This is the idle end support of a turning welding fixture. The fixture's 50 mm stub shaft must turn with the part and slide in it by a millimetre or two as the fixture warms, and an air line has to pass through the middle from behind. The part runs in a bearing of 60 mm bore and 28 mm width, which insulating liners part from its housing. Measured forward from the bearing's front face, a lip seal for a 70 mm shaft sits from 6 to 16 mm, and the fixed housing ends at 16 mm. The fixture carries welding current and must not touch that housing. The load is 2,940 N across the axis at no more than 13 rpm, with spatter about. Make 240 a year.

Stub shaft and air line both ask for a hollow part, so it is turned from C45 hollow bar. Bore and bearing journal are cut in one chucking, so that they run true to each other.

The 50 mm bore is held to F7, 50.025 to 50.050 mm, and greased for the sliding stub. It leaves a 5 mm wall under the 60 mm journal, and that wall gives: the bearing is pressed on with 0.011 to 0.039 mm of interference (m5), and about half of it reaches the bore. A bore at the bottom of H7 would so close to 49.98 mm and grip a stub of g6, which may measure 49.991 mm. F7 leaves at least 50.005 mm with the bearing on, so that the largest stub still has 0.014 mm of play. Over a 50 mm length of stub the load is only 2,940 / (50 x 50) = 1.2 MPa.

In front, a 70 mm head, 20 mm long, forms the bearing's shoulder and the seal's running surface. It stands 4 mm proud of the housing, so the live fixture meets the spindle first. Behind the bearing, a groove 57 mm across takes a standard 60 mm circlip. Journal and seal land are then ground on a mandrel in the bore, so that they stay true to it. The 1.5 mm chamfer at the mouth leads the stub in.

The part in build123d (millimetres):

```python
"""Tail spindle. Hollow, for the fixture's air line; the fixture's stub shaft floats in its greased bore of 50 F7.
Its front end is z = 0 and z runs back, so that the bearing's front face lies at z = 20."""

from build123d import *

LEAD_IN = 1
BOSS_H = 8
HOUSING_FLANGE_T = 14
HOUSING_AT = -BOSS_H - HOUSING_FLANGE_T
FRONT_SEAL = (70, 100, 10)  # DIN 3760
HOUSING_SHOULDER = 13
BEARING_BORE = 60
BEARING_W = 28
LINER_LIP = 3
LINER_AT = HOUSING_AT + HOUSING_SHOULDER
BEARING_AT = LINER_AT + LINER_LIP
CLIP_PLAY, GROOVE_PLAY = 0.1, 0.15
SPINDLE_CLIP = (68.6, 57, 2)
SPINDLE_AT, SPINDLE_L = HOUSING_AT - 4, 66  # it stands proud, so that a live fixture never touches the housing
SPINDLE_BORE = 50 + 0.04  # F7, as the bearing's press fit closes it by up to 0.02
SPINDLE_HEAD_L, JOURNAL_D = BEARING_AT - SPINDLE_AT, BEARING_BORE + 0.02  # m5
SPINDLE_GROOVE_AT = SPINDLE_HEAD_L + BEARING_W + CLIP_PLAY
SPINDLE_GROOVE = (SPINDLE_CLIP[1], SPINDLE_GROOVE_AT, SPINDLE_GROOVE_AT + SPINDLE_CLIP[2] + GROOVE_PLAY)


def half_section(*steps):
    """Half the section of a turned piece, in the XZ plane, from corners (diameter, z) or (diameter, z, chamfer)."""
    points = [Vector(d / 2, z) for d, z, *_ in steps]
    outline = []
    for k, (point, step) in enumerate(zip(points, steps)):
        neighbours = points[k - 1], points[(k + 1) % len(points)]
        outline += [point + (n - point).normalized() * step[2] for n in neighbours] if len(step) > 2 else [point]
    with BuildSketch(Plane.XZ) as section:
        with BuildLine():
            Polyline(*outline, close=True)
        make_face()
    return section.sketch


(groove, start, end), head = SPINDLE_GROOVE, FRONT_SEAL[0]
with BuildPart() as spindle:
    revolve(half_section((SPINDLE_BORE, 0, 1.5), (head, 0, 1.5), (head, SPINDLE_HEAD_L, 0.5), (JOURNAL_D, SPINDLE_HEAD_L), (JOURNAL_D, start), (groove, start),
                         (groove, end), (JOURNAL_D, end), (JOURNAL_D, SPINDLE_L, LEAD_IN), (SPINDLE_BORE, SPINDLE_L, 0.5)), Axis.Z)

result = spindle.part
```
